We need the hand release for a sliding column. It locks the column to a fixed, grooved rod, and a finger squeezing upward under the handle frees it.

Datum: its pivot, a 5 mm pin across a 24 mm wide channel. Two nylon spacers on the pin, each 9.5 mm long, keep the lock in the middle. The rod's front face is 9 mm behind the pivot. The rod is 14 mm thick, with grooves 3 mm high down to 10 mm diameter, at 4.4 mm pitch; the one in use is centred 44 mm below the pivot.

A tension spring, 28 mm long and pulling 20 N, is anchored 36 mm in front and 24 mm above. The column's front wall, 42.5 to 45 mm in front, has a slot 6 mm wide that ends 7 mm below pivot height. The hollow handle runs from there to 163 mm in front, its underside about 32 mm below the pivot, with a slot narrowing from 7 to 5.2 mm.

The lock carries 35 N, or 96 N if the lift's gas spring fails. Dry indoor use; 1,500 a year.

Tooth, spring arm and finger blade all lie in one plane, so one flat lever does the job. I laser-cut it from 4 mm stainless 304, which passes both slots, and ream only the pivot, to 5.1 mm.

The tooth is 2 mm high in the 3 mm groove, so it drops in easily, and reaches 1.8 mm deep. At 96 N its root sees 96 / (4 x 2) = 12 MPa in shear and about 32 MPa in bending, which is low for this steel. It lies about 10 mm behind the pivot, so the column's weight turns it into the groove and not out.

A swing of 4 degrees moves the tooth 43 x sin 4 = 3 mm, which clears the rod by 1.2 mm. The lever's upper edge then meets the end of the wall's slot, which is the stop.

The blade reaches 140 mm forward and hangs 7 to 9 mm below the handle. A finger 120 mm out moves about 8 mm and feels 20 x 24 / 120 = 4 N from the spring, 5 to 6 N with the lever's own weight and friction, and about 5 N more while 35 N rests on the tooth.

The part in build123d (millimetres):

```python
"""Trigger, drawn flat: x points back toward the rod, y up, z through the sheet. The pivot is at (-10, 80), not at the origin."""

import math
from build123d import *

Z = Vector(0, 0, 1)
BASE_TOP = 25
SOLE_T = 3
SOLE_TOP = BASE_TOP + SOLE_T
ROD_D = 14
ROD_Y = 6
NOTCH_Z = 6.5
NOTCH_W = 3
NOTCH_D = 10
TOOTH_H = 2
TRIGGER_T = 4
TRIGGER_PIN = (-10, 80)
SPRING_Z, SPRING_PIN_Y, SPRING_L = 104, -46, 28


def corners(points):
    """(x, y), (x, y, radius) for a rounded corner, (x, y, xm, ym) for an arc to here: as a chain of (end, arc's middle or None)."""
    chain = []
    for k, p in enumerate(points):
        here = Vector(*p[:2])
        if len(p) == 3:
            a, b = [(Vector(*q[:2]) - here).normalized() for q in (points[k - 1], points[(k + 1) % len(points)])]
            half = math.acos(a.dot(b)) / 2
            reach = p[2] / math.tan(half)
            chain += [(here + a * reach, None), (here + b * reach, here + (a + b).normalized() * (p[2] / math.sin(half) - p[2]))]
        else:
            chain.append((here, Vector(*p[2:]) if len(p) == 4 else None))
    return chain


def outline(points, plane=Plane.XY):
    chain = corners(points)
    edges = [Edge.make_line(a, b) if mid is None else Edge.make_three_point_arc(a, mid, b)
             for (a, _), (b, mid) in zip(chain[-1:] + chain, chain) if (a - b).length > 1e-6]
    face = Face(Wire(edges))
    return plane * (face if face.normal_at().Z > 0 else -face)


def hole(at, along, d, depth, **more):
    return dict(at=list(Vector(at)), along=list(along), d=d, depth=depth, **more)


def reamed(at, along, d, depth):
    return hole(at, along, round(d - 0.2, 1), depth + 1, ream=d)


def bores(holes):
    """What these holes take away; threads at their major diameter."""
    cuts = []
    for h in holes:
        mouth = Plane(h["at"], z_dir=h["along"])
        for d, depth in (h.get("ream", h["d"]), h["depth"]), (h.get("tap"), h.get("tap_depth")):
            if d:
                cuts.append(Solid.make_cylinder(d / 2, depth + 0.5, mouth.offset(-0.5)))
        if sink := h.get("countersink"):
            cuts.append(Solid.make_cone(sink / 2 + 0.5, 0, sink / 2 + 0.5, mouth.offset(-0.5)))
    return cuts


TRIGGER_HOLES = [reamed((*TRIGGER_PIN, TRIGGER_T), -Z, 5.1, TRIGGER_T + 2)]


def trigger_blank():
    back, tip, tooth = ROD_Y - ROD_D / 2, ROD_Y - NOTCH_D / 2 - 0.2, SOLE_TOP + NOTCH_Z + NOTCH_W - 0.4
    hook = SPRING_PIN_Y + 2.5 + SPRING_L
    with BuildSketch() as blank:
        add(outline([(back, tooth - TOOTH_H), (tip, tooth - TOOTH_H), (tip, tooth), (back, tooth), (back, 42), (-3, 80, 10), (-4.5, 110, 3), (hook, 110, 3), (hook, 92, 5),
                     (-24, 69, 5), (-58, 69, 20), (-150, 54, 4), (-148, 40, 4), (-80, 40, 6), (-62, 54, 4), (-20, 56, 6), (-10, 32, 2), (back - 1, 32)]))
        with Locations((hook + 5, SPRING_Z)):
            Circle(2, mode=Mode.SUBTRACT)
    return blank.sketch


with BuildPart() as trigger:
    extrude(trigger_blank(), TRIGGER_T)
    add(bores(TRIGGER_HOLES), mode=Mode.SUBTRACT)

result = trigger.part
```
